A water-sampling lance on a boat's stern swings 75 degrees down on this piece, which carries the lance between two 3 mm plates and takes its torque from a servo's coupling. From the pivot axis, midway between the plates, their inner faces lie 13 mm to each side with 25 mm bores; the coupling's disc, 18 to 23 mm forward along the axis, offers a slot 5.7 mm wide and 21.8 mm long, square to the stowed lance, and in its middle an 8 mm pilot on the servo's output reaches to 21.5 mm forward; the lance's 16 mm root, 53 mm long, runs square to the axis and 33 mm above it from 22 mm behind; and a fixed stop face, radial and pointing 75 degrees below the stowed lance's direction, begins 16 mm from the axis. The servo stalls at 3.4 N m, a snag can put 45 N along the axis at the lance's tip 242 mm out, and 150 a year work in silty water.

Pivot, crank, coupling and clamp point in different directions, which in metal would mean several set-ups or pieces. Printed in PA12 they are one piece, with no tool to pay for.

Two trunnions of 24.4 mm run in the plates' bores; 0.6 mm of play exceeds the scatter of the print. A snag gives 45 × 0.242 = 10.9 N m, or about 376 N on each trunnion 29 mm apart, and 5 MPa on its 3 mm width. On the aft one a 0.4 mm chamfer and 0.5 mm of float can leave 2.1 mm, and 7.3 MPa. The body is 25 mm wide, leaving 0.5 mm on each side.

A 5.3 mm tongue enters the coupling's slot with play, so the servo carries no side load. A 24 mm barrel grips the lance's root in a 16.1 mm bore, slit and closed by two M3 screws, so the root can be changed. The lower flank reaches 22 mm from the axis and meets the stop over about 6 × 25 mm: at stall, 179 N or 1.2 MPa.

CAD program (FreeCAD, mm):

```python
"""Lance hub. A crank on two trunnions, with a tongue for the coupling and a slit barrel that clamps the lance's root; its lower flank meets the stop.
With the lance stowed, x runs toward its tip and y up; z runs aft along the pivot axis, and midway between the plates is z = 70."""

import FreeCAD as App
import Part
from FreeCAD import Vector

clearance = {3: 3.4, 4: 4.5, 5: 5.5, 6: 6.6, 8: 8.5, 12: 12.5, 16: 16.5, 20: 20.5, 22: 22.5}
insert_d = {3: 4, 4: 5, 5: 6}  # pilot holes from the inserts' table; the knurl is 0.4 larger and is melted into the wall
lance_up = 33
lance_aft = 70
horn_z = 47
horn_r = 7
housing_top = 54
cheek_t = 3
cheek_gap = 26
pivot_d, pivot_play, hub_r, hub_float, stop_r = 25, 0.6, 15, 0.5, 22  # the play is more than sintering scatters
slider_t = 5
slider_float = 1.15
slider_gap = 1.4
dog_d = 5.5
tongue_wide = 5.3
pilot_d = 8
dog_reach = horn_r + dog_d / 2
outer_cheek_z = housing_top + cheek_t + cheek_gap
clamp_xs, clamp_up = (12, 26), lance_up + 13
tube_od = 16
tube_tail = -22
barrel_long = 55


def drill(shape, places, d, depth, over=0.0, down=Vector(0, 0, -1)):
    """Holes that start over above each place and go depth below it."""
    return shape.cut([Part.makeCylinder(d / 2, depth + over, p - down * over, down) for p in places])


barrel = Vector(tube_tail + 1, lance_up, lance_aft)
trunnion_start, trunnion_end = horn_z + slider_t + slider_gap, outer_cheek_z + cheek_t

crank_z = housing_top + cheek_t + hub_float
flank = Part.makePolygon([
    Vector(hub_r, 0, crank_z),
    Vector(stop_r, 0, crank_z),
    Vector(34, lance_up - 6, crank_z),
    Vector(-hub_r, lance_up - 6, crank_z),
    Vector(-hub_r, 0, crank_z),
])
nose = Part.Arc(Vector(-hub_r, 0, crank_z), Vector(0, -hub_r, crank_z), Vector(hub_r, 0, crank_z)).toShape()
crank = Part.Face(Part.Wire(flank.Edges + [nose])).extrude(Vector(0, 0, cheek_gap - 2 * hub_float))

trunnions = Part.makeCylinder((pivot_d - pivot_play) / 2, trunnion_end - trunnion_start, Vector(0, 0, trunnion_start))
trunnions = trunnions.makeChamfer(0.4, [e for e in trunnions.Edges if isinstance(e.Curve, Part.Circle)])

tongue_z = trunnion_start - slider_t
tongue = Part.makeBox(tongue_wide, 2 * dog_reach, slider_t, Vector(-tongue_wide / 2, -dog_reach, tongue_z))
tongue = tongue.makeChamfer(0.4, [e for e in tongue.Edges if abs(e.CenterOfMass.z - tongue_z) < 0.01])

sleeve = Part.makeCylinder(12, barrel_long, barrel, Vector(1, 0, 0))

clamp = Part.makeBox(26, 15, 16, Vector(sum(clamp_xs) / 2 - 13, clamp_up - 3 - 7.5, lance_aft - 8))
clamp = clamp.makeFillet(4, [e for e in clamp.Edges if e.BoundBox.ZLength > 15])

hub = crank.multiFuse([trunnions, tongue, sleeve, clamp]).removeSplitter()

bore = Part.makeCylinder(tube_od / 2 + 0.05, barrel_long, barrel, Vector(1, 0, 0))
slit = Part.makeBox(barrel_long, 20, 1.6, barrel - Vector(0, 0, 0.8))
hub = hub.cut(bore).cut(slit)

hub = drill(hub, [Vector(0, 0, horn_z)], pilot_d + 2 * slider_float, 0, over=trunnion_end - horn_z - 4)  # hollow, and clear of the pilot on the servo's output
hub = drill(hub, [Vector(x, clamp_up, lance_aft) for x in clamp_xs], clearance[3], 8, over=8)
hub = drill(hub, [Vector(x, clamp_up, lance_aft - 8) for x in clamp_xs], insert_d[3], 5, down=Vector(0, 0, 1))

result = hub.removeSplitter()
Part.show(result)
```
